- Purpose: hold a standoff inside a robot's hollow wrist. The standoff reaches out through the hinge and carries a cable clip.
- Datum: the hinge axis, with x forwards.
- Wall: 5.5 mm thick under the screw heads, with two 3.4 mm holes at x = -35, y = ±7 mm. M3 x 8 screws enter from outside. No tool or finger can hold anything behind the wall.
- Standoff: at x = -11, y = 0, with an M4 stud and a hexagon 7 mm across flats. It is 28 mm long, and the clip's centre is 4.5 mm beyond its end.
- Way in: a round opening, 47 mm across, centred on the hinge axis. The piece is then slid back to its holes.
- Load: 10 N in any direction at the clip.
- Quantity: 2,000 a year.

Nothing can hold a nut behind the wall, so the plate itself carries the threads. It is laser-cut from 3 mm DC01, tapped and zinc plated. An M3 x 8 screw passes the 5.5 mm wall and has 2.5 mm of thread left in the plate, or five turns, which is enough for a 10 N clip.

The outline is a T with round ends: 4 mm of radius round each M3 thread, and 4.5 mm round the M4 one, so that the standoff's hexagon sits fully on metal. A 9 mm wide neck joins them. At 32.5 x 22 mm the plate passes the 47 mm opening flat.

10 N across the standoff acts 32.5 mm above the plate and bends the neck with 325 N mm. On a 9 x 3 mm section that makes 24 MPa.

CAD program (build123d, mm):

```python
"""Post plate."""

import math
from collections import namedtuple
from build123d import *

AXIS = (0, 0)
CLEAR = {3: 3.4, 4: 4.5, 5: 5.5, 6: 6.6, 10: 11}


def ring(at, pcd, angles, start=0.0):
    """Points on a pitch circle: so many, evenly spaced from start, or at the angles listed."""
    turns = [start + 360 * k / angles for k in range(angles)] if isinstance(angles, int) else angles
    return [(at[0] + pcd / 2 * math.cos(math.radians(a)), at[1] + pcd / 2 * math.sin(math.radians(a))) for a in turns]


def corners(at, a, b, *r):
    """The corners of a rectangle a x b, anticlockwise; with r, as circles."""
    return [(at[0] + i * a / 2, at[1] + j * b / 2, *r) for i, j in ((1, -1), (1, 1), (-1, 1), (-1, -1))]


def grown(circles, by):
    return [(x, y, r + by) for x, y, r in circles]


Motor = namedtuple("Motor", "name square corner flange pilot pcd screw angles shaft shaft_l key stator brake_d brake encoder_d encoder socket plug centre grams")
MOTORS = {
    80: Motor("AC servo motor 80 frame, 230 V 1 kW, 3.2 N m, 5000 rpm, with spring brake 3.8 N m and multi-turn encoder",
              80, 104, 8, 70, 90, 6, (45, 135, 225, 315), 19, 35, 6, 72, 68, 33, 50, 20, (42, 113, (0, 0, 1)), "Mini-Fit 2x3", (6, 14), (1750, 780, 560, 110)),
    60: Motor("AC servo motor 60 frame, 230 V 600 W, 1.9 N m, 6000 rpm, with spring brake 2 N m and multi-turn encoder",
              60, 79, 7, 50, 70, 5, (45, 135, 225, 315), 14, 30, 5, 76, 56, 27, 44, 17, (28, 111, (1, 0, 0)), "Micro-Fit 2x3", (5, 12), (1080, 420, 330, 70)),
    40: Motor("AC servo motor 40 frame, 230 V 100 W, 0.32 N m, 6000 rpm, with spring brake 0.35 N m and multi-turn encoder",
              40, 52, 5, 30, 46, 4, (135, 315), 8, 25, 3, 56, 38, 27, 36, 17, (22, 43, (1, 0, 0)), "Micro-Fit 2x3", (3, 9), (310, 100, 150, 40))}
MOTORS["40L"] = MOTORS[40]._replace(name="AC servo motor 40 frame, 230 V 150 W, 0.48 N m, 6000 rpm, with spring brake 0.5 N m and multi-turn encoder",
                                    stator=68, socket=(21, 103, (1, 0, 0)), grams=(385, 125, 150, 40))
A1_PLATE_T = 6
A1_PLATE, A1_POSTS = corners(AXIS, 100, 92, 8), [(49, -35), (-49, -35)]
A1_CLAMPS = corners((-37, 0), 20, 92)
A3_PLATE_T = 5
A3_PLATE, A3_SLOTS = [(0, 0, 40.5), (26, -35, 6), (26, 35, 6)], corners((11, 0), 20, 71.5)
A5_PLATE_T = 4
A5_PLATE, A5_SLOTS = corners((1, 0), 24, 42, 10), corners((2, 0), 18, 53)
SLOT_TRAVEL = 2
WRIST_POST_AT = (-11, 0)
POST_PLATE_SCREWS = [(-35, 7), (-35, -7)]
POST_PLATE_T = 3
POST_PLATE = [*[(*at, 4) for at in POST_PLATE_SCREWS], (-25, -8.5, -4), (*WRIST_POST_AT, 4.5), (-25, 8.5, -4)]
LID_T = 1.5
BELT_WINDOW = corners(AXIS, 62, 24, 11)
BELT_LAP = 8
HATCH_WINDOW = corners(AXIS, 48, 104, 6)
HATCH_LAP = 9
HATCH, HATCH_SCREWS = grown(HATCH_WINDOW, HATCH_LAP), [*corners(AXIS, 44, 125), *corners(AXIS, 69, 50)]
BELT_LID, BELT_SCREWS = grown(BELT_WINDOW, BELT_LAP), corners(AXIS, 56, 54)
FLOOR_WINDOW = corners((-59, 0), 218, 100, 11)
FLOOR_LAP = 10
FLOOR_T = 3
FLOOR_SCREWS = [(x, y) for x in (-161, -93, -25, 43) for y in (-66, 66)] + [(-184, 0), (66, 0)]
PANEL_AT = (0, 79)
PANEL_T = 5
PANEL = corners(PANEL_AT, 126, 122, 10)
PANEL_SCREWS = [(y, z) for y in (-67, 67) for z in (16, 79, 142)]
X30_AT = (-15, 46)
X30_SCREWS = (83, 32)
X31_AT = (48, 66)
X32_AT = (48, 36)
PANEL_EARTHS = [(30, 78), (16, 78)]
PANEL_UNIONS = [(-44 + 15 * k, 80) for k in range(4)]
BOARD_AT = (0, 113)
BOARD_HOLES = (110, 40)
AIR_PLATE_T = 4
AIR_PLATE, AIR_PORTS, AIR_SCREWS = [(0, -9, 16), (0, 9, 16)], corners(AXIS, 13, 13), [(0, -20), (0, 20)]


def outline(circles, inset=0.0, y=0.0):
    """The closed line in the plane at y that runs anticlockwise round circles (x, z, r); a negative radius is a hollow bend."""
    ring = [(x, z, max(r - inset, 0.3) if r > 0 else r - inset) for x, z, r in circles]
    normals = [math.atan2(b[1] - a[1], b[0] - a[0]) - math.acos((a[2] - b[2]) / math.dist(a[:2], b[:2])) for a, b in zip(ring, ring[1:] + ring[:1])]
    on = lambda c, turn: Vector(c[0] + c[2] * math.cos(turn), y, c[1] + c[2] * math.sin(turn))
    edges = []
    for k, circle in enumerate(ring):
        come, go = normals[k - 1], normals[k]
        swing = (go - come) % math.tau if circle[2] > 0 else -((come - go) % math.tau)
        edges.append(Edge.make_three_point_arc(on(circle, come), on(circle, come + swing / 2), on(circle, go)))
        edges.append(Edge.make_line(on(circle, go), on(ring[(k + 1) % len(ring)], go)))
    return Wire(edges)


def flat_face(circles, inset=0.0):
    """The face in XY inside the outline round circles, looking up."""
    face = Face(outline(circles, inset)).rotate(Axis.X, -90)
    return face if face.normal_at().Z > 0 else -face


Plate = namedtuple("Plate", "side t holes taps slots", defaults=((), (), ()))  # holes, taps and slots: (diameter, points)
motor_holes = lambda size: dict(holes=[(MOTORS[size].pilot + 0.2, [AXIS])], taps=[(MOTORS[size].screw, ring(AXIS, MOTORS[size].pcd, MOTORS[size].angles))])
PLATES = dict(
    a1=Plate(A1_PLATE, A1_PLATE_T, motor_holes(80)["holes"], [*motor_holes(80)["taps"], (5, A1_POSTS), (6, A1_CLAMPS)]),
    a3=Plate(A3_PLATE, A3_PLATE_T, **motor_holes(60), slots=[(CLEAR[4], A3_SLOTS)]),
    a5=Plate(A5_PLATE, A5_PLATE_T, **motor_holes(40), slots=[(CLEAR[3], A5_SLOTS)]),
    floor=Plate([(x, y, r + FLOOR_LAP) for x, y, r in FLOOR_WINDOW], FLOOR_T, [(CLEAR[4], FLOOR_SCREWS)]),
    air=Plate(AIR_PLATE, AIR_PLATE_T, [(CLEAR[3], AIR_SCREWS)], [(8, AIR_PORTS)]),
    post=Plate(POST_PLATE, POST_PLATE_T, taps=[(3, POST_PLATE_SCREWS), (4, [WRIST_POST_AT])]),
    belt=Plate(BELT_LID, LID_T, [(CLEAR[3], BELT_SCREWS)]),
    hatch=Plate(HATCH, LID_T, [(CLEAR[3], HATCH_SCREWS)]),
    panel=Plate(PANEL, PANEL_T, [(CLEAR[4], PANEL_SCREWS)],
                [(12, [X31_AT, X32_AT]), (8, PANEL_UNIONS), (4, [*PANEL_EARTHS, *corners(X30_AT, *X30_SCREWS)]), (3, corners(BOARD_AT, *BOARD_HOLES))]))
sizes = PLATES["post"]

with BuildPart() as flat:
    with BuildSketch():
        add(flat_face(sizes.side))
        for d, points in (*sizes.holes, *sizes.taps):
            with Locations(points):
                Circle(d / 2, mode=Mode.SUBTRACT)
        for d, points in sizes.slots:
            with Locations(points):
                SlotCenterToCenter(SLOT_TRAVEL, d, mode=Mode.SUBTRACT)
    extrude(amount=sizes.t, dir=(0, 0, 1))

result = flat.part
```
